This gear passes the motor's turn to the hollow reducer at the foot of a robot.
- Datum: the end face of the reducer's input gear, up being positive.
- That gear has a 108 mm outside to centre on and six M6 threads on a 96 mm circle.
- A fixed cable sleeve, 81 mm across, passes through the middle.
- The pinion has 44 teeth of module 2.5, from −8 to +18 mm, 200 mm from the axis.
- Stage ratio about 2.6 to 1.
- 1,250 rpm at full speed, 114 N m at peak, in an oil bath.
- The reducer behind it gears down by 43, and the robot reaches 2.05 m.
- The housing's ceiling is at +24 mm.
- 1,200 a year.

At 200 mm centres and module 2.5 the two gears share 160 teeth, so this one has 116, or 2.64 to 1. Its pitch line runs at 19 m/s. That speed, more than the tooth force of 114 / 0.145 = 790 N, calls for case-hardened 16MnCr5 with ground flanks.

The blank is turned and drilled, then hobbed, hardened, and ground on its seat and flanks. The teeth are 22 mm wide, inside the pinion's 26, so small errors in height don't matter.

A recess 108 mm across and 6 deep centres it on the input gear. The 84 mm bore clears the sleeve by 1.5 mm all round. The upper side is dished 8 mm deep, which saves weight and sinks the screw heads below the rim.

Each gear is thinned by 0.06 mm. Behind a ratio of 43 that play is only 0.12 / 145 / 43 × 2,050 = 0.04 mm at full reach.

The part in CadQuery (millimetres):

```python
"""Axis 1 wheel. Up is +z; the brief's datum, the end face of the input gear, lies at z = 262."""

import math
import cadquery as cq

LEAD = 0.5  # lead-in chamfer
BACKLASH = 0.02  # off each gear; the flanks are ground after hardening, on the finished seat, in graded thicknesses to suit the measured centres
CLEAR = {6: 6.6}
REDUCER_1_SUN = 108
MODULE, COUNT, START, END = 2.5, 116, 256, 278
THINNED = 0.04  # more than the usual backlash
WHEEL_1_INSIDE = [(REDUCER_1_SUN, 262), (84, 270), (262, 278)]  # steps of (diameter, up to)
WHEEL_1_CIRCLE = 96


def polar(radius, angle):
    return radius * math.cos(math.radians(angle)), radius * math.sin(math.radians(angle))


def flank(module, count, backlash=BACKLASH):
    """(radius, half the tooth's angle in degrees) at three places up a 20 degree involute, from the root."""
    pitch = module * count / 2
    base, root, tip = pitch * math.cos(math.radians(20)), pitch - 1.25 * module, pitch + module

    def involute(r):
        angle = math.acos(min(1, base / r))
        return math.tan(angle) - angle

    half = (module * math.pi / 2 - backlash) / (2 * pitch) + involute(pitch)
    return [(r, math.degrees(half - involute(r))) for r in (root, 0.55 * root + 0.45 * tip, tip)]


def gear(module, count, start, end, backlash):
    (root, foot), (middle, waist), (tip, crest) = flank(module, count, backlash)
    step = 360 / count
    rim = cq.Workplane("XY", origin=(0, 0, start)).moveTo(*polar(root, -foot))
    for k in range(count):
        a = k * step
        rim = (
            rim.threePointArc(polar(middle, a - waist), polar(tip, a - crest))
            .threePointArc(polar(tip, a), polar(tip, a + crest))
            .threePointArc(polar(middle, a + waist), polar(root, a + foot))
            .threePointArc(polar(root, a + step / 2), polar(root, a + step - foot))
        )
    return rim.close().extrude(end - start)


(sun, z1), (hub, z2), (recess, z3) = WHEEL_1_INSIDE

# the stepped bore, with a chamfer on each edge that stands out
bore = (
    cq.Workplane("XZ")
    .polyline([
        (0, START),
        (sun / 2 + LEAD, START),
        (sun / 2, START + LEAD),
        (sun / 2, z1),
        (hub / 2 + LEAD, z1),
        (hub / 2, z1 + LEAD),
        (hub / 2, z2 - LEAD),
        (hub / 2 + LEAD, z2),
        (recess / 2, z2),
        (recess / 2, z3 - LEAD),
        (recess / 2 + LEAD, z3),
        (0, z3),
    ])
    .close()
    .revolve(360, (0, 0, 0), (0, 1, 0))
)

screws = (
    cq.Workplane("XY", origin=(0, 0, z2))
    .polarArray(WHEEL_1_CIRCLE / 2, 0, 360, 6)
    .circle(CLEAR[6] / 2)
    .extrude(-9)
)

wheel = gear(MODULE, COUNT, START, END, BACKLASH + THINNED).cut(bore).cut(screws)

result = wheel
```
